- The inner end of a robot's terminal box: it fixes the box to the side of the base plate and lets the cables through.
- Box: rectangular section, 110 × 65 mm outside, 3 mm wall. Its middle lies 44.5 mm above the plate's underside.
- The box slips over this part. Two countersunk M4 screws in its top wall, 70 mm apart and 5 mm from its end, must find a thread here.
- Base plate: two M6 threads, 76 mm apart, 24 mm above its underside.
- Between them the plate has a passage 30 wide and 14 high, with 5.5 mm corners, at the same height. A Ø9 harness, its plug and a Ø6 air tube go through.
- Load: the box's weight and a tug on the cables.
- Splashes; joints may be bedded in sealant. 400 a year.

The part fills the end of the box, so its outline is the box's inside less some play: 103.6 × 58.6 mm, 0.2 mm free on each side for sliding and sealant.

Its thickness comes from the top edge. The M4 screws enter there, 5 mm from the face, so 10 mm puts them in the middle with 3 mm of metal on both sides. The threads are 9 mm deep.

Two Ø6.6 holes take the screws into the base plate. They go in before the box is slipped on, and are then hidden inside it.

The cable passage repeats the plate's, 30 × 14 mm, so no step catches the plug. It leaves only 1.8 mm below it. I accept that, as the box wall lies close underneath and the screws carry the load beside it. I mill it from 6061-T6 flat bar and anodise it.

CAD program (FreeCAD, mm):

```python
"""Box mount. The origin is the box's middle, 44.5 above the base plate's underside; y is up, and z = 0 lies against the plate."""

import FreeCAD as App
import Part
from FreeCAD import Vector

BOX_LENGTH, BOX_WIDTH, BOX_HEIGHT, BOX_FLOOR = 200, 110, 65, 12
BOX_WALL, BOX_END, BOX_PLAY = 3, 10, 0.4
BOX_SCREW, BOX_SCREW_SPAN = (4, 10), 70
SIDE_SCREW, SIDE_SCREW_SPAN, SIDE_SCREW_HEIGHT = (6, 20), 76, 24  # hold this part to the base plate; height above the plate's underside
WAY = (30, 14, 5.5)
METRIC = {3: (5.5, 3, 2.5, 0.5, 3.4), 4: (7, 4, 3, 0.7, 4.5), 5: (8.5, 5, 4, 0.8, 5.5), 6: (10, 6, 5, 1, 6.6),
          8: (13, 8, 6, 1.25, 9), 12: (18, 12, 10, 1.75, 13.5)}
DOWN = Vector(0, 0, -1)


def pitch(d):
    return METRIC[d][3]


def clearance(d):
    return METRIC[d][4]


SIDE_HOLES = [(side * SIDE_SCREW_SPAN / 2, SIDE_SCREW_HEIGHT) for side in (-1, 1)]
BOX_MIDDLE = BOX_FLOOR + BOX_HEIGHT / 2
BOX_END_SIZE = (BOX_WIDTH - 2 * BOX_WALL - BOX_PLAY, BOX_HEIGHT - 2 * BOX_WALL - BOX_PLAY)
BOX_HOLES = [(x, side * BOX_SCREW_SPAN / 2) for x in (BOX_END / 2, BOX_LENGTH - BOX_END / 2) for side in (-1, 1)]


def rounded_block(length, width, radius, height):
    """Block centred on the z axis, standing on z = 0, with its upright edges rounded."""
    block = Part.makeBox(length, width, height, Vector(-length / 2, -width / 2, 0))
    return block.makeFillet(radius, [e for e in block.Edges if e.BoundBox.ZLength > height / 2])


def blind_thread(d, depth):
    """Cutter for a blind tapped hole: the thread, and the core hole that runs on three pitches."""
    thread = Part.makeCylinder(d / 2, depth, Vector(0, 0, 0), DOWN)
    core = Part.makeCylinder(round(d - pitch(d), 1) / 2, depth + 3 * pitch(d), Vector(0, 0, 0), DOWN)
    return thread.fuse(core).removeSplitter()


BOX_THREAD = BOX_SCREW[1] - 1
BOX_END_HOLES = [App.Placement(Vector(x, BOX_END_SIZE[1] / 2, z), App.Rotation(Vector(1, 0, 0), -90))
                 for z, x in BOX_HOLES[:2]]


def way():
    return rounded_block(*WAY, BOX_END).translated(Vector(0, SIDE_SCREW_HEIGHT, 0))


def box_end(holes):
    part = rounded_block(*BOX_END_SIZE, 1, BOX_END)
    for x, y, d in holes:
        part = part.cut(Part.makeCylinder(d / 2, BOX_END, Vector(x, y, 0)))
    for place in BOX_END_HOLES:
        part = part.cut(blind_thread(BOX_SCREW[0], BOX_THREAD).transformed(place.toMatrix()))
    return part


BOX_MOUNT_HOLES = [(x, y - BOX_MIDDLE, clearance(SIDE_SCREW[0])) for x, y in SIDE_HOLES]

part = box_end(BOX_MOUNT_HOLES)
part = part.cut(way().translated(Vector(0, -BOX_MIDDLE, 0)))

result = part.removeSplitter()
Part.show(result)
```
